- Job: stiffen each end of a machine's sheet hood and take its gas spring.
- Datum: the hood's hinge axis. Positions are forward / below, in mm.
- Hood: 1.5 mm steel. Its outer profile runs 2/5, 45/5, 275/40, 275/453, 250/480, 230/480. The inside bend radius is 38.5 at 275/40 and 2 elsewhere.
- Gas spring: 250 N extended, about 330 N compressed with the hood shut, at 235/285, on a pivot held by an M5 screw. The middle of its eye is 20 mm inside the hood's end, and the eye is 10 mm wide.
- Rubber buffer: 15 mm across, touches from behind at 214/340 when the hood is shut, with 22 N.
- Earth lead: M4 terminal at 100/35.
- Motion: swings 75° with the hood.
- Need: 200 a year, for left and right ends.

The cheek must hold the hood's bent profile and pass a spring force of up to 330 N into thin sheet. I make it a flat rib of 5 mm S235, laser-cut to the inside of the profile and welded along it. Being flat, one shape serves both ends.

The spring's eye is centred 15 mm off the cheek's inner face, so with the hood shut it puts 330 x 15 = 4.95 N m into the plate. Five millimetres gives the M5 screw a thread one diameter long and leaves 10 mm before the eye. The M4 earth hole is tapped in the same plate.

Down the front the rib is about 60 mm deep. Its rear edge there is straight and stands 214 mm forward of the hinge, so the buffer meets a plain edge. Towards the hinge it narrows to about 24 mm. The inner corners are rounded at 20 and 30 mm. Coating follows welding, with both threads and the earth terminal's seat masked.

The model, in CadQuery:

```python
"""Hood cheek, laid out in the machine's coordinates: x along the hinge, y to the rear, z up from the floor. The hinge axis is at y = 250, z = 1465."""

import cadquery as cq

SHEET, BEND, SEAM = 1.5, 2, 2
BROW = 985
KNEE = 1012
EAVES = 1425
ROOF = 1460
BULGE, RIDGE, EAVES_R = 25, 205, 40
CHEEK = 5
HINGE_Y = 250
STRUT_HEAD = (15, 1180)
HOOD_EARTH = (150, 1430)
HOOD_EDGE = 36


def inner_skin(path, t):
    """The inner face of sheet that lies to the left of a path with left-hand bends; a third number is the inside radius of that bend."""
    points = [cq.Vector(*p[:2]) for p in path]
    lefts = [cq.Vector(0, 0, 1).cross((b - a).normalized()) for a, b in zip(points, points[1:])]
    skin = []
    for corner, point, a, b in zip(path, points, [lefts[0], *lefts], [*lefts, lefts[-1]]):
        other = point + (a + b) * (t / (1 + a.dot(b)))
        radius = corner[2] if len(corner) > 2 else max(BEND, t)
        skin.append((other.x, other.y, radius)[:3 if a.cross(b).z > 1e-6 else 2])
    return skin


PROFILE = [(RIDGE, ROOF), (-BULGE, EAVES, EAVES_R - SHEET), (-BULGE, KNEE), (0, BROW)]
HOOD_PATH = [(HINGE_Y - SEAM, ROOF), *PROFILE, (20, BROW)]


def cheek(holes, *inner_edge):
    """A rib that follows the inside of the profile; holes: thread and place."""
    corners = [*inner_skin(HOOD_PATH, SHEET), *inner_edge]
    body = cq.Workplane("YZ").polyline([c[:2] for c in corners]).close().extrude(CHEEK)
    for y, z, radius in (c for c in corners if len(c) > 2):
        body = body.edges(cq.selectors.NearestToPointSelector((CHEEK / 2, y, z))).fillet(radius)
    for d, centre in holes:
        body = body.cut(cq.Workplane("YZ").moveTo(*centre).circle(d / 2).extrude(CHEEK))
    return body


result = cheek([(5, STRUT_HEAD), (4, HOOD_EARTH)], (HOOD_EDGE, 1100, 20), (HOOD_EDGE, 1385, 30), (HINGE_Y - SEAM, 1435))
```
